The upper half and frame of a plug-in optical module holds a circuit card, two optical boxes and a sliding latch, and a cover closes it at z 4.7. With the origin on the centreline, 48.2 mm ahead of the cage's stop and 1 mm under the 18.35 x 8.5 mm body, and y rearward, it meets: 4.69 mm square LC ports at x ±3.125, plug catches at y -14.1; Ø3.9 receptacle flanges, y -3.05 to -2.35; Ø1.9 springs, 6.2 long, from y -7.6 at x ±7.3, z 7.6; 0.5 mm latch arms along the sides, z 2.65 to 7.85; 0.25 mm cage flaps catching at y 18.6; and a 1 mm card, underside z 3.25, with 3.4 mm notches round x ±6.6, y 38.5. It also meets the boxes, 5.8 mm wide, y 2.2 to 15.2, top z 7.8, under 1 mm thermal pads; two 5.5 mm square chips, 1 mm high, on the card at x ±3.125, y 25.6, under 1.5 mm pads; a 1 mm absorber on the card at y 43.9; 0.8 mm cord gaskets round the Ø2.9 receptacle barrels at y -4.2; and the cover's lips, 0.6 mm wide and 0.5 mm high, each under a conductive bead 0.75 mm high. It takes 60 N from the card and half of a 90 N tug, and sheds 3.5 W into a heat sink on top; 100,000 a year.

Ports, pockets, bosses and thin walls in one piece at 100,000 a year call for a die casting. Zinc fills the 0.6 mm walls beside the latch tracks; copper and nickel plating makes the surface conductive and durable.

The seam runs through the optical axis, so the flange grooves are half-rounds that draw straight out. One slide forms both ports, without draft, because their size must hold all along.

Each flap catches on a shoulder 1.4 mm high. This half's share is 45 / (2 x 1.4 x 0.25) = 64 MPa. A chamfer on the shoulder leads a lifted flap off it.

Two Ø3.2 bosses pass through the card's notches, and ribs on them bite 0.04 mm to stop end play. The card's push bends each by 30 x 4.85 = 146 N mm, about 38 MPa. Their cored holes take thread-forming screws from below, so the top stays plain for the heat sink. Ramps lead the springs into their pockets.

CAD program (FreeCAD, mm):

```python
"""Shell."""

import FreeCAD as App
import Part
from FreeCAD import Vector
from math import radians, tan

WIDTH, HEIGHT, BELLY = 18.35, 8.5, 1.0
HALF, TOP, NOSE_TOP, NOSE = WIDTH / 2, BELLY + HEIGHT, 10.0, -9.7
STOP = 48.2  # face between the horns, which meets the cage's stop tab
TIP = STOP + 4.2
SHOULDER = STOP - 29.6
WALL_END = STOP - 3.2
HORN_W, HORN_Z, HORN_R, EDGE_R = 0.8, 7.3, 0.5, 0.2
RAIL_Z, CAM_NOTCH_Z = (2.5, 8.0), (3.9, 6.6)  # the slider's track, and the notch between the shoulders
LEAD_OFF_W, LEAD_OFF_L = 0.45, 0.75  # chamfer that takes a lifted flap past its shoulder
RELIEF_W, RELIEF_D, RELIEF_Y = 1.1, 1.4, (31.0, 47.4)  # along the top edge of the +x side
SEAM = 4.7  # joint of the halves, and optical axis
DRAFT, CORE_DRAFT, PLAY = 0.6, 3, 0.1
PORT, PORT_PITCH, CATCH = 4.69, 6.25, -14.1
PORTS = (-PORT_PITCH / 2, PORT_PITCH / 2)
PORT_END = CATCH + 8.8
FACE, BLOCK_W, BLOCK_Z, BLOCK_EDGE = -18.5, 14.6, 0.7, 0.4
COLLAR_W, COLLAR = 16.0, NOSE + 1
LIP_GAP, LIP_Z, CATCH_Z, KEYWAY, WINDOW_L = 3.8, 7.7, 9.0, 2.7, 3.0
FOOT_W, FOOT_H = 5.2, 0.6  # clears the plug's lower corners
SCOOP_Y, SCOOP_R = -15.9, 1.6
MOUTH_EDGE, CATCH_EDGE = 0.2, 0.3  # chamfers
MARK_Y, MARK_W, MARK_L, MARK_D = -9.4, 2.2, 1.7, 0.15
STRIP = 0.5
STROKE = 2.0
ARM_PLAY = 0.15
ARM_Z = (RAIL_Z[0] + ARM_PLAY, RAIL_Z[1] - ARM_PLAY)
ARM_X = HALF - PLAY - STRIP / 2
HOLLOW_X = 7.9
RAMP_Y = 11.8
CAM_END = SHOULDER + 2.6
LUG_Y, LUG_H = (15.4, 17.4), 0.7  # stop lugs behind the rails
SEAT_Y = (-1.4, 0.0)
GROOVE_X, HOLLOW_FLOOR, CAM_POCKET = ARM_X - STRIP / 2 - PLAY, HOLLOW_X - STRIP / 2 - PLAY, CAM_END + 0.3
SPRING_D = 1.9
SPRING_L = 6.2
SPRING_X, SPRING_Z, SPRING_Y = 7.3, ARM_Z[1] - STRIP / 2, SEAT_Y[0] - SPRING_L
LOADING_L, LOADING_H = 0.75, 1.5  # ramp that shortens a spring as it enters its pocket
BARREL_D = 2.9
GLAND_D = 4.15
GLAND_Y = (-4.7, -3.7)
GLAND_MOUTH, GLAND_LEAD = 4.7, 1.0  # the groove opens toward the seam, so that the halves don't nip the gasket
FLANGE_D, FLANGE_Y, FLANGE_PLAY = 3.9, (-3.05, -2.35), 0.05
CARD_T = 1.0
NECK_Y = 23.2
CARD_Z = BELLY + 2.75  # the card's middle, level with the slot of the host's QSFP connector
CARD_UNDER, CARD_TOP = CARD_Z - CARD_T / 2, CARD_Z + CARD_T / 2
BOARD_W, LEDGE_Y = 15.5, NECK_Y - 0.4  # between the neck and the screws; where the cover's ledges begin
CHIP, CHIP_H, CHIP_Y = 5.5, 1.0, 25.6
CHIP_PAD_T = 1.5
PAD_SQUEEZE = 0.2  # of their thickness; each box floats between two, so that only its saddle aligns it
CHIP_LAND = CARD_TOP + CHIP_H + (1 - PAD_SQUEEZE) * CHIP_PAD_T
ABSORBER, ABSORBER_T = (13.4, 2.0), 1.0
ABSORBER_LAND = CARD_TOP + (1 - PAD_SQUEEZE) * ABSORBER_T
ROOM_W = 13.8
BAY_W = 12.6
ROOM_Y = (1.0, WALL_END - 1)
ROOF = TOP - 0.9
ROOM_R = 0.8
BLEND = 0.4
SCREW_D = 1.6
SCREW_L = 5
BOSS_D = 3.2
BOSS_X, BOSS_Y, NOTCH_R = 6.6, 38.5, BOSS_D / 2 + PLAY
RIB_R, RIB_BITE, RIB_LEAD = 0.3, 0.04, 0.25  # crush ribs on the bosses bite into the board's notches, so that it has no end play
SCREWS = [(0, -1.2, 2.9), (-BOSS_X, BOSS_Y, 2.5), (BOSS_X, BOSS_Y, 2.5)]  # x, y, seat of the head
PILOT_D, PILOT_END = (1.47, 1.37), SCREW_L + 0.55  # cored hole at mouth and floor, and its end above the seat
PILOT_LEAD = 0.5  # wider lead-in of the holes in the bosses, which keeps their core pins short
LIP_W = 0.6
LIP_H = 0.5
LIP_PLAY = 0.05
BEAD_H = 0.75
BEAD_LAND = SEAM + LIP_H + (1 - PAD_SQUEEZE) * BEAD_H
LIP_X, LIP_Y = ((BAY_W + LIP_W) / 2, (BOARD_W + LIP_W) / 2 + PLAY), (ROOM_Y[0] + 0.3, LEDGE_Y - LIP_W / 2, BOSS_Y - NOTCH_R - LIP_W)
LIP_PATH = [(LIP_X[0], LIP_Y[0]), (LIP_X[0], LIP_Y[1]), (LIP_X[1], LIP_Y[1]), (LIP_X[1], LIP_Y[2])]


def extrusion(points, way):
    """Extrudes the polygon through the points."""
    return Part.Face(Part.makePolygon(points + points[:1])).extrude(way)


def edges_along(way, solid, heights):
    """The edges in a direction whose middle is at one of the heights."""
    return [
        e for e in solid.Edges
        if abs(e.tangentAt(e.FirstParameter).dot(way)) > 1 - 1e-9 and any(abs(e.CenterOfMass.z - z) < 1e-5 for z in heights)
    ]


def across(points, width):
    """Extrudes a side view (y, z, corner radius) to a width about the middle."""
    solid = extrusion([Vector(-width / 2, y, z) for y, z, _ in points], Vector(width, 0, 0))
    for y, z, r in points:
        if r:
            corner = Vector(0, y, z)
            solid = solid.makeFillet(r, [min(solid.Edges, key=lambda e: e.CenterOfMass.distanceToPoint(corner))])
    return solid


def tapered(width, length, height, in_x, in_y):
    """A centred block on the XY plane, whose sides lean in by in_x and in_y up to its top."""
    x, y = width / 2, length / 2
    solid = Part.makeWedge(-x, 0, -y, in_y - y, in_x - x, x, height, y, y - in_y, x - in_x)
    return solid.rotated(Vector(0, 0, 0), Vector(1, 0, 0), 90)


def prism(width, ys, zs, xs=(0,), draft=0):
    """A pocket or pad at each of xs, from the first height to the second, narrowing by its draft."""
    height = abs(zs[1] - zs[0])
    inset = height * tan(radians(draft))
    solid = tapered(width, ys[1] - ys[0], height, inset, inset)
    if zs[1] < zs[0]:
        solid = solid.rotated(Vector(0, 0, 0), Vector(0, 1, 0), 180)
    return Part.makeCompound([solid.translated(Vector(x, sum(ys) / 2, zs[0])) for x in xs])


def sides(x0, x1, ys, zs, **more):
    """The same on both sides, from x0 to x1."""
    return prism(x1 - x0, ys, zs, (-(x0 + x1) / 2, (x0 + x1) / 2), **more)


def room(width, ys):
    """A drafted room from the seam to the roof, with round corners and a blended ceiling."""
    length, height = ys[1] - ys[0], ROOF - SEAM
    inset = height * tan(radians(CORE_DRAFT))
    x, y = width / 2 - ROOM_R, length / 2 - ROOM_R
    parts = [tapered(width, 2 * y, height, inset, 0)]
    for i, k, angle in ((1, 1, 0), (-1, 1, 90), (-1, -1, 180), (1, -1, 270)):
        centre = Vector(i * x, k * y, 0)
        corner = Part.makeCone(ROOM_R, ROOM_R - inset, height, centre, Vector(0, 0, 1), 90)
        parts.append(corner.rotated(centre, Vector(0, 0, 1), angle))
    solid = tapered(2 * x, length, height, 0, inset).multiFuse(parts).removeSplitter()
    ceiling = max(solid.Faces, key=lambda f: f.CenterOfMass.z)
    return solid.makeFillet(BLEND, ceiling.Edges).translated(Vector(0, sum(ys) / 2, SEAM))


def rod(d, ys, xs=(0,), z=0):
    """A cylinder along y at each of xs."""
    return Part.makeCompound([Part.makeCylinder(d / 2, ys[1] - ys[0], Vector(x, ys[0], z), Vector(0, 1, 0)) for x in xs])


rail, notch, lean = RAIL_Z[1], CAM_NOTCH_Z[1], tan(radians(DRAFT))

# body, nose and horns
shell = across([(NOSE, rail, 0), (NOSE, NOSE_TOP, 0), (0, NOSE_TOP, 0), (0, TOP, 0), (TIP, TOP, 0.5), (TIP, HORN_Z, 0.3), (WALL_END, HORN_Z, 0),
                (WALL_END, SEAM, 0), (COLLAR - 0.04, SEAM, 0), (COLLAR - 0.08, rail, 0)], WIDTH)
shell = shell.common(prism(WIDTH, (NOSE - 1, TIP + 1), (SEAM, NOSE_TOP), draft=DRAFT)).removeSplitter()
shell = shell.makeFillet(EDGE_R, edges_along(Vector(0, 1, 0), shell, (TOP, NOSE_TOP)))
gap = prism(WIDTH - 2 * HORN_W, (STOP, TIP + 1), (TOP, HORN_Z))
shell = shell.cut(gap.makeFillet(HORN_R, edges_along(Vector(0, 0, 1), gap, ((TOP + HORN_Z) / 2,))))

# the slider's track
shell = shell.cut(sides(GROOVE_X, HALF + 1, (NOSE - 1, SHOULDER), (SEAM, rail), draft=DRAFT))
shell = shell.cut(sides(HOLLOW_FLOOR, HALF + 1, (RAMP_Y - STROKE - 0.4, SHOULDER), (SEAM, rail), draft=DRAFT))
shell = shell.cut(sides(HOLLOW_FLOOR, HALF + 1, (SHOULDER - 1, CAM_POCKET), (SEAM, notch), draft=DRAFT))
shell = shell.cut(sides(HOLLOW_FLOOR + 0.04, HOLLOW_X + STRIP / 2 + PLAY, (LUG_Y[0] - STROKE, LUG_Y[1]), (rail, rail + LUG_H)))
lead_off = extrusion(
    [
        Vector(HALF - 2 * LEAD_OFF_W, SHOULDER - LEAD_OFF_L, SEAM),
        Vector(HALF, SHOULDER - LEAD_OFF_L, SEAM),
        Vector(HALF, SHOULDER + LEAD_OFF_L, SEAM),
    ],
    Vector(0, 0, rail - SEAM),
)
shell = shell.cut(lead_off).cut(lead_off.mirror(Vector(0, 0, 0), Vector(1, 0, 0)))

# the seats of the receptacles
shell = shell.cut(rod(GLAND_D, GLAND_Y, PORTS, SEAM))
wide, narrow = GLAND_MOUTH / 2, GLAND_MOUTH / 2 - GLAND_LEAD / tan(radians(60))
for x in PORTS:
    shell = shell.cut(extrusion(
        [Vector(x + dx, GLAND_Y[0], SEAM + dz) for dx, dz in ((-wide, 0), (wide, 0), (narrow, GLAND_LEAD), (-narrow, GLAND_LEAD))],
        Vector(0, GLAND_Y[1] - GLAND_Y[0], 0),
    ))
shell = shell.cut(rod(FLANGE_D + 2 * PLAY, (FLANGE_Y[0] - FLANGE_PLAY, FLANGE_Y[1]), PORTS, SEAM))
shell = shell.cut(rod(BARREL_D + PLAY, (PORT_END - 0.2, ROOM_Y[0] + 0.5), PORTS, SEAM))

# port block, and the collar that the cover embraces
shell = shell.fuse(prism(COLLAR_W, (NOSE, COLLAR), (rail, 0), draft=DRAFT))
right = [(BLOCK_W / 2 - lean * abs(z - LIP_Z), z) for z in (BLOCK_Z, LIP_Z, NOSE_TOP)]
block = extrusion(
    [Vector(x, FACE, z) for x, z in right + [(-x, z) for x, z in reversed(right)]],
    Vector(0, NOSE + 0.2 - FACE, 0),
)
block = block.makeFillet(BLOCK_EDGE, edges_along(Vector(0, 1, 0), block, (BLOCK_Z, NOSE_TOP)))
shell = shell.fuse(block).removeSplitter()
shell = shell.cut(across([(FACE - 1, LIP_Z, 0), (SCOOP_Y, LIP_Z, SCOOP_R), (SCOOP_Y, NOSE_TOP, 0), (FACE - 1, NOSE_TOP, 0)], WIDTH))

# the room in both LC ports for plug, latch and ears; without draft, since the standard's size holds all along
low, high = SEAM - PORT / 2, SEAM + PORT / 2
for width, z0, z1 in ((PORT, low, high), (FOOT_W, low, low + FOOT_H), (LIP_GAP, high, LIP_Z), (PORT, LIP_Z, CATCH_Z)):
    shell = shell.cut(prism(width, (FACE, PORT_END), (z0, z1), PORTS))
for x in PORTS:
    outlines = []
    for y, edge in ((FACE + MOUTH_EDGE, 0), (FACE, MOUTH_EDGE)):
        dx, dz = PORT / 2 + edge, (PORT - FOOT_H) / 2 + edge
        outlines.append(Part.makePolygon([
            Vector(x + i * dx, y, SEAM + FOOT_H / 2 + k * dz) for i, k in ((-1, -1), (1, -1), (1, 1), (-1, 1), (-1, -1))
        ]))
    shell = shell.cut(Part.makeLoft(outlines, True))
shell = shell.cut(prism(PORT, (CATCH, CATCH + WINDOW_L), (NOSE_TOP, CATCH_Z), PORTS))
shell = shell.cut(prism(KEYWAY, (FACE, CATCH), (NOSE_TOP, CATCH_Z), PORTS))
shell = shell.cut(prism(KEYWAY + 2 * CATCH_EDGE, (FACE, CATCH + 1), (NOSE_TOP, NOSE_TOP - CATCH_EDGE), PORTS, draft=45))
for x, way in zip(PORTS, (-1, 1)):  # arrows: light out, light in
    base, point = MARK_Y - way * MARK_L / 2, MARK_Y + way * MARK_L / 2
    shell = shell.cut(extrusion(
        [Vector(x - MARK_W / 2, base, NOSE_TOP), Vector(x + MARK_W / 2, base, NOSE_TOP), Vector(x, point, NOSE_TOP)],
        Vector(0, 0, -MARK_D),
    ))

# room for the electronics, with lands that press the absorber and the chips' pads
# the bay of the optical boxes, and behind it the room of the board
for width, ys in ((BAY_W, (ROOM_Y[0], CHIP_Y)), (ROOM_W, (NECK_Y, WALL_END - ABSORBER[1] - 2 * PLAY))):
    shell = shell.cut(room(width, ys))
shell = shell.cut(prism(ROOM_W, (BOSS_Y + 1, WALL_END + 1), (SEAM, ABSORBER_LAND)))
shell = shell.fuse(prism(ROOM_W + 0.4, (CHIP_Y - CHIP / 2 - 0.2, CHIP_Y + CHIP / 2 + 0.2), (ROOF, CHIP_LAND), draft=CORE_DRAFT))
shell = shell.removeSplitter()

# rebate for the cover's lip and the bead
rebate = LIP_W + 2 * LIP_PLAY
for a, b in zip(LIP_PATH, LIP_PATH[1:]):
    shell = shell.cut(prism(2 * b[0] + rebate, (a[1] - rebate / 2, b[1] + rebate / 2 + 1), (SEAM, BEAD_LAND)))

# spring pockets, with their loading ramps
for x, z in ((HALF, rail), (SPRING_X + SPRING_D / 2 + PLAY, SPRING_Z + SPRING_D / 2 + PLAY)):
    shell = shell.cut(sides(SPRING_X - SPRING_D / 2 - 2 * PLAY, x, (SPRING_Y - 0.04, SEAT_Y[1] + 2 * PLAY), (SEAM, z), draft=DRAFT))
for side in (-1, 1):
    x = side * (SPRING_X - SPRING_D / 2 - PLAY)
    shell = shell.cut(extrusion(
        [Vector(x, SPRING_Y - LOADING_L, SEAM), Vector(x, SPRING_Y, SEAM), Vector(x, SPRING_Y, SEAM + LOADING_H)],
        Vector(side * 3, 0, 0),
    ))

# screw bosses, whose ribs locate the board, and cored holes for the screws
boss_h = ROOF - CARD_UNDER
for x, y, _ in SCREWS[1:]:
    shell = shell.fuse(Part.makeCone(BOSS_D / 2, BOSS_D / 2 + 0.1, boss_h, Vector(x, y, CARD_UNDER)))
    shell = shell.cut(Part.makeCylinder(SCREW_D / 2 + PLAY, PILOT_LEAD, Vector(x, y, CARD_UNDER)))
    for way in (-1, 1):
        foot = Vector(x, y + way * (NOTCH_R + RIB_BITE - RIB_R), CARD_UNDER)
        rib = Part.makeCone(RIB_R / 3, RIB_R, RIB_LEAD, foot)
        rib = rib.fuse(Part.makeCylinder(RIB_R, boss_h - RIB_LEAD, foot + Vector(0, 0, RIB_LEAD)))
        shell = shell.fuse(rib)
shell = shell.removeSplitter()
for x, y, seat in SCREWS:
    mouth = CARD_UNDER + PILOT_LEAD if x else SEAM
    shell = shell.cut(Part.makeCone(PILOT_D[0] / 2, PILOT_D[1] / 2, seat + PILOT_END - mouth, Vector(x, y, mouth)))
shell = shell.cut(prism(2 * RELIEF_W, RELIEF_Y, (TOP, TOP - RELIEF_D), (HALF,)))

result = shell.removeSplitter()
Part.show(result)
```
